The last piece of a robot's wrist has two jobs: it carries the tool plate, and it is the spring body whose strain tells the controller the tool's force in six directions, up to 100 N and 10 N m. Bonded silicon gauges read it.

Measure from the tool face toward the wrist. The tool plate is 63 mm across, and its back lies at 12.5 mm with four M5 threads on a 40 mm circle and two 3 mm dowels 13 mm apart. A groove in its rim, 7.5 to 10 mm from the tool face and 60.8 mm across at the bottom, holds a silicone ring of 2 mm cord. The wrist's rim, 82 mm across, begins at 48 mm, with eight radial M4 threads 5.1 mm further on. The wrist housing, 92 mm across, begins at 59.5 mm. A rubber band, 1.5 mm thick, covers the screws and the gap to that housing. Inside sits a circuit board held by three M3 posts on a 69 mm circle, and an M8 x 1 socket goes in the side. A crash brings 68 N m. IP54; 1,200 a year.

Signal and crash strength pull against each other, so the material comes first: 7075-T6, which yields at about 503 MPa. I turn a 90 mm cup and make its 6.5 mm floor the spring.

Milled slots leave a square hub, 42 mm across, on four spokes 6 mm wide. The tool plate screws to the hub's corners, away from the gauges. Each spoke ends on a 1.5 mm blade that gives along the spoke, so a side force bends the two spokes across it instead of being held by the stiff pair. I expect 70 to 90 microstrain at 100 N, and about 420 MPa in a crash. Both need a test, and thinner spokes would spend the margin.

The mouth is 64 mm, 0.5 mm clear round the tool plate. The plate's silicone ring closes that gap, with its 2 mm cord squeezed to 1.6 mm. Three ledges at the rim stand 2 mm proud of the floor and carry the board, so it doesn't touch the spring. A lip slides over the wrist's rim and takes eight countersunk M4.

CAD program (CadQuery, mm):

```python
"""Tool flange. Z = 0 is the tool face and Z points away from the wrist, so the brief's distances are negative here. Its floor is the force sensor's flexure. Under the gauges 100 N give 90 microstrain sideways and 70 along the axis, and 10 N m give 530 in tilt and 335 in twist.
The spokes can be no thinner, for a crash of 68 N m puts 420 MPa into their roots"""

from math import cos, radians, sin
import cadquery as cq

WRIST_3 = 116.55
PITCH = {2: 0.4, 2.5: 0.45, 3: 0.5, 4: 0.7, 5: 0.8, 6: 1, 8: 1.25, 10: 1.5}
CLEAR = {2: 2.4, 2.5: 2.9, 3: 3.4, 4: 4.5, 5: 5.5, 6: 6.6, 8: 8.5}
BUTTON_HEAD = {2.5: (4.7, 1.3, 1.5), 3: (5.7, 1.65, 2), 4: (7.6, 2.2, 2.5), 5: (9.5, 2.75, 3), 6: (10.5, 3.3, 4)}  # ISO 7380: across, high, key
SUNK_HEAD = 8.96  # ISO 10642 M4
LEAD = 0.5
SLIP = 0.02
LIP, LIP_BORE, LIP_GAP, LIP_SCREWS, LIP_SCREW_AT, LIP_SINK = 10.5, 41, 1, 8, 5.1, 0.35
END = -57  # the housing's face at the output

TOOL_RADIUS = 45
TOOL_SPIGOT = 31.5
TOOL_SPIGOT_HEIGHT = 6.5
TOOL_BACK = -WRIST_3 - (END - LIP - LIP_GAP)
TOOL_GAP = 0.5  # round and behind the tool plate
TOOL_PLATE = 12.5
TOOL_ROOM, TOOL_FLOOR, TOOL_LEDGE, TOOL_LEDGE_AT, TOOL_POSTS, TOOL_POST_TURNS = 39, -19, -21, 31.5, 34.5, (30, 150, 270)
SENSOR_TURN, SENSOR_HUB, SENSOR_SLOT, SPOKE, SPOKE_ROOT, BLADE, BLADE_SPAN = -22.5, 21, 3.5, 6, 12, 1.5, 24
SENSOR_SCREW, SENSOR_SCREWS, SENSOR_SCREW_SEAT, SENSOR_DOWEL, SENSOR_DOWELS = (5, 10), 20, -16, (3, 8), 6.5
BRIDGE_STUD = 6
SOCKET_AT, SOCKET_SEAT, SOCKET_FLAT = -31, 44, 14


def polar(radius, angle, z=0):
    return radius * cos(radians(angle)), radius * sin(radians(angle)), z


def spaced(count, first=0):
    return [first + 360 * k / count for k in range(count)]


def tool_flange_profile():
    face, mouth = -TOOL_SPIGOT_HEIGHT, TOOL_SPIGOT + TOOL_GAP
    return [(0, TOOL_LEDGE), (TOOL_ROOM, TOOL_LEDGE), (TOOL_ROOM, TOOL_BACK),
            (LIP_BORE, TOOL_BACK), (LIP_BORE, TOOL_BACK - LIP + LEAD), (LIP_BORE + LEAD, TOOL_BACK - LIP), (TOOL_RADIUS, TOOL_BACK - LIP),
            (TOOL_RADIUS, face - 2), (TOOL_RADIUS - 2, face), (mouth + 0.3, face), (mouth, face - 0.8), (mouth, -TOOL_PLATE), (0, -TOOL_PLATE)]


def between_ledges(radius, ledge):
    height = TOOL_FLOOR - TOOL_LEDGE
    flats = (
        cq.Workplane("XY", origin=(0, 0, TOOL_LEDGE))
        .polygon(len(TOOL_POST_TURNS), 4 * ledge)
        .extrude(height)
        .rotate((0, 0, 0), (0, 0, 1), TOOL_POST_TURNS[0] + 60)
    )
    return (
        cq.Workplane("XY", origin=(0, 0, TOOL_LEDGE))
        .circle(radius)
        .extrude(height)
        .intersect(flats)
        .edges("|Z")
        .fillet(7)
    )


def sensor_slots():
    """They leave a square hub on four spokes. Each spoke ends on a thin blade, which gives along the spoke, so that side forces bend the other two."""
    side, edge, root, half = (SPOKE + SENSOR_SLOT) / 2, SENSOR_HUB + SENSOR_SLOT / 2, SPOKE_ROOT + SENSOR_SLOT / 2, SENSOR_SLOT / 2
    near, far, inner, outer = side - half, side + half, edge - half, edge + half
    bend = 7 + SENSOR_SLOT
    return (
        cq.Workplane("XY")
        .moveTo(root, near)
        .lineTo(outer - half, near)
        .tangentArcPoint((half, half))
        .lineTo(outer, outer - bend)
        .tangentArcPoint((-bend, bend))
        .lineTo(near + half, outer)
        .tangentArcPoint((-half, -half))
        .lineTo(near, root)
        .tangentArcPoint((SENSOR_SLOT, 0))
        .lineTo(far, inner - 1)
        .tangentArcPoint((1, 1))
        .lineTo(inner - 7, inner)
        .tangentArcPoint((7, -7))
        .lineTo(inner, far + 1)
        .tangentArcPoint((-1, -1))
        .lineTo(root, far)
        .tangentArcPoint((0, -SENSOR_SLOT))
        .close()
        .moveTo(outer + BLADE + half, 0)
        .slot2D(BLADE_SPAN, SENSOR_SLOT, 90)
        .extrude(TOOL_FLOOR)
    )


def drilled(radius, first, count, z, d, depth):
    return (
        cq.Workplane("XY", origin=(0, 0, z))
        .polarArray(radius, first, 360, count)
        .circle(d / 2)
        .extrude(depth)
    )


flange = (
    cq.Workplane("XZ")
    .polyline(tool_flange_profile())
    .close()
    .revolve(360, (0, 0, 0), (0, 1, 0))
    .cut(between_ledges(TOOL_ROOM - LEAD, TOOL_LEDGE_AT))
)

slots = sensor_slots()
for angle in spaced(4, SENSOR_TURN):
    flange = flange.cut(slots.rotate((0, 0, 0), (0, 0, 1), angle))

flange = flange.cut(
    cq.Workplane("YZ", origin=(SOCKET_SEAT, 0, SOCKET_AT))
    .rect(TOOL_RADIUS, SOCKET_FLAT)
    .extrude(TOOL_RADIUS)
)

floor, size, turn = -TOOL_PLATE - TOOL_FLOOR, SENSOR_SCREW[0], SENSOR_TURN + 45
post, posts = 3, len(TOOL_POST_TURNS)
flange = (
    flange
    .cut(drilled(SENSOR_SCREWS, turn, 4, TOOL_FLOOR, CLEAR[size], floor))
    .cut(drilled(SENSOR_SCREWS, turn, 4, TOOL_FLOOR, BUTTON_HEAD[size][0] + 0.5, SENSOR_SCREW_SEAT - TOOL_FLOOR))
    .cut(drilled(SENSOR_DOWELS, turn, 2, TOOL_FLOOR, SENSOR_DOWEL[0] + SLIP, floor))
    .cut(drilled(TOOL_POSTS, TOOL_POST_TURNS[0], posts, TOOL_LEDGE, post, BRIDGE_STUD))
    .cut(drilled(TOOL_POSTS, TOOL_POST_TURNS[0], posts, TOOL_LEDGE, post - PITCH[post], BRIDGE_STUD + 2 * PITCH[post]))
)

for angle in spaced(LIP_SCREWS, 180 / LIP_SCREWS):
    seat = cq.Plane(origin=polar(TOOL_RADIUS, angle, TOOL_BACK - LIP_SCREW_AT), xDir=(0, 0, 1), normal=polar(1, angle))
    flange = flange.copyWorkplane(cq.Workplane(seat)).cskHole(CLEAR[4], SUNK_HEAD + 2 * LIP_SINK, 90, depth=5)

flange = flange.copyWorkplane(cq.Workplane("YZ", origin=(SOCKET_SEAT, 0, SOCKET_AT))).hole(8, depth=6)

result = flange
```
